The landing gear of our foam plane is a removable 1.5 mm spring-wire loop. This part, glued between the body halves, holds it. The owner pushes the gear in and pulls it out by hand, and it must go in one way round only.

Datum is the belly surface at the loop's centre; x forward, z up. The loop's legs stand at y ±14 and its crossbar at z 10. The right upper corner is cut off at 45°, 6 mm each way. Two wing struts screw on from below at x −5.5, y ±12, with 1.7 mm tapping screws reaching 4.5 mm in.

A hard landing pushes up with 23 N at wheels 13.5 mm ahead of the loop. Each strut pulls with up to 4.4 N, outward and up at 30°. The foam around leaves 16 mm behind, 6 mm ahead, 15 mm of height and 40 mm of width. 30,000 a year.

Push-in, pull-out and one way round: a slot shaped like the loop does most of it. I mould it in ABS, which glues to foam, takes tapping screws and is springy enough for a catch.

The slot is 1.62 mm wide at the top and opens 0.5° a side toward the mouth, so the wire sits close where it rests and the core draws out. Walls are 1.2 mm. The slot's right upper corner is filled at 45°, so a reversed loop won't go home.

Behind the crossbar stands a tongue, 8 mm wide and 1 mm thick, with a barb that stands 0.5 mm into the slot under the wire. Its upper ramp lies at 45°, so a firm pull releases it. The owner works this catch often, and ABS bears only about 1.5% strain time after time. A barb of 0.75 mm, its tip 7.8 mm above the root, would strain the tongue by 3 x 1.05 x 0.75 / (2 x 7.8²) = 1.9%. With 0.5 mm the tip stands 8.05 mm above the root, and bending strains the tongue by at most 3 x 1.05 x 0.5 / (2 x 8.05²) = 1.2%. Even with the wire against the slot's front wall, 0.5 - 0.12 = 0.38 mm of barb stays under it. A window in the wall and roof frees the tongue and lets the tool form it.

A 1.2 mm plate runs 9 mm back and carries two 4 mm bosses, 5.5 mm high, for the strut screws.

The model, in OpenSCAD:

```openscad
/*
Gear socket. A slot with a catch for the loop of the main gear, and behind it the bosses for the struts.

Drawn in the aircraft's own frame: the brief's datum lies at x = -24, y = 0, z = -27.
*/

$fn = 96;
eps = 0.01;

SIDES = [1, -1];  // left, right
DRAFT = 1;
SCREW_D = 1.7;
PILOT_D = 1.3;
PLATE = 1;  // walls of small mouldings
STOUT = 1.2;  // and of those under load
GEAR_D = 1.5;
GEAR_X = -24;
GEAR_HALF = 14;
GEAR_TOP = -17;
GEAR_KEY = 6;  // one corner of the loop is cut off, so that it latches one way round only
GEAR_SOCKET_Z = [-27, -15];
GEAR_SOCKET_HALF = 16.2;
GEAR_SOCKET_BACK = -33;
SLOT_PLAY = 0.12;
GEAR_CATCH = [8, 0.5];  // width and reach; the reach keeps the tongue's strain to what ABS bears time after time
STRUT_X = -29.5;
STRUT_Y = 12;
SEAT_D = 4;
SEAT_H = 5.5;

mouth = GEAR_SOCKET_Z[0];
top = GEAR_SOCKET_Z[1];
depth = GEAR_TOP + GEAR_D / 2 - mouth;
width = GEAR_D + SLOT_PLAY + 2 * depth * tan(DRAFT / 2);

// A box between pairs of x, y and z.
module block(x, y, z) {
    translate([x[0], y[0], z[0]])
        cube([x[1] - x[0], y[1] - y[0], z[1] - z[0]]);
}

// A block x by y at z = 0 that narrows upwards by half the draft; it can reach below z = 0 on the same slopes.
module drafted(x, y, height, below = 0) {
    slope = 2 * tan(DRAFT / 2);
    foot = [x + slope * below, y + slope * below];
    head = [x - slope * height, y - slope * height];
    translate([0, 0, -below])
        linear_extrude(height = height + below, scale = [head[0] / foot[0], head[1] / foot[1]])
            square(foot, center = true);
}

// Where the barb of a catch ends, under a wire whose axis runs along y at the height bar; its ramp touches the wire at 45 degrees.
function catch_tip(wire, bar, catch) =
    let (x = catch[1] - wire / 2 - SLOT_PLAY / 2)
    [x, bar - wire / 2 * sqrt(2) - x];

// The window in a socket's rear wall and roof.
module catch_window(wire, bar, root, catch) {
    face = -(wire + SLOT_PLAY) / 2;
    half = catch[0] / 2;
    block([face - 2 * STOUT, -face], [-half - 1, half + 1], [root, bar + 5]);
}

// The sprung tongue that stands in the window, rooted in the floor.
module catch_tongue(wire, bar, root, catch) {
    face = -(wire + SLOT_PLAY) / 2;
    tip = catch_tip(wire, bar, catch);
    x = tip[0];
    z = tip[1];
    rotate([90, 0, 0])
        linear_extrude(height = catch[0], center = true)
            polygon([
                [face - 0.1, root - eps],
                [face - 0.1, root],
                [face, z - 1.5],
                [x, z - 0.1],
                [x, z],
                [face, z + x - face],
                [face, bar],
                [face - PLATE, bar],
                [face - PLATE - 0.15, root],
                [face - PLATE - 0.15, root - eps]
            ]);
}

// All that lies beyond the cut corner of the main gear's loop, so far from the wire's axis.
module key_corner(offset) {
    translate([GEAR_X, -GEAR_HALF, GEAR_TOP - GEAR_KEY + offset * sqrt(2)])
        rotate([90, 0, 90])
            linear_extrude(height = 10, center = true)
                polygon([[-5, -5], [15, 15], [-5, 15]]);
}

module gear_slot() {
    difference() {
        translate([GEAR_X, 0, mouth])
            drafted(width, 2 * GEAR_HALF + width, depth, below = eps);
        key_corner(GEAR_D / 2 + SLOT_PLAY);
    }
}

module housing() {
    difference() {
        translate([GEAR_X, 0, mouth])
            drafted(width + 2 * STOUT, 2 * GEAR_SOCKET_HALF, top - mouth);
        key_corner(GEAR_D / 2 + SLOT_PLAY + STOUT);
    }
}

module strut_seat() {
    cylinder(h = SEAT_H, r1 = SEAT_D / 2, r2 = SEAT_D / 2 - SEAT_H * tan(DRAFT));
}

// A pilot hole, countersunk at 90 degrees from below.
module strut_hole() {
    sink = SCREW_D / 2 + 0.1;
    translate([0, 0, -eps]) {
        cylinder(h = SEAT_H + 2 * eps, d = PILOT_D);
        cylinder(h = sink - PILOT_D / 2 + eps, r1 = sink + eps, r2 = PILOT_D / 2);
    }
}

difference() {
    union() {
        housing();
        block([GEAR_SOCKET_BACK, GEAR_X], [-GEAR_SOCKET_HALF, GEAR_SOCKET_HALF], [mouth, mouth + STOUT]);
        for (s = SIDES)
            translate([STRUT_X, s * STRUT_Y, mouth])
                strut_seat();
    }
    for (s = SIDES)
        translate([STRUT_X, s * STRUT_Y, mouth])
            strut_hole();
    gear_slot();
    translate([GEAR_X, 0, 0])
        catch_window(GEAR_D, GEAR_TOP, mouth + STOUT, GEAR_CATCH);
}
translate([GEAR_X, 0, 0])
    catch_tongue(GEAR_D, GEAR_TOP, mouth + STOUT, GEAR_CATCH);
```
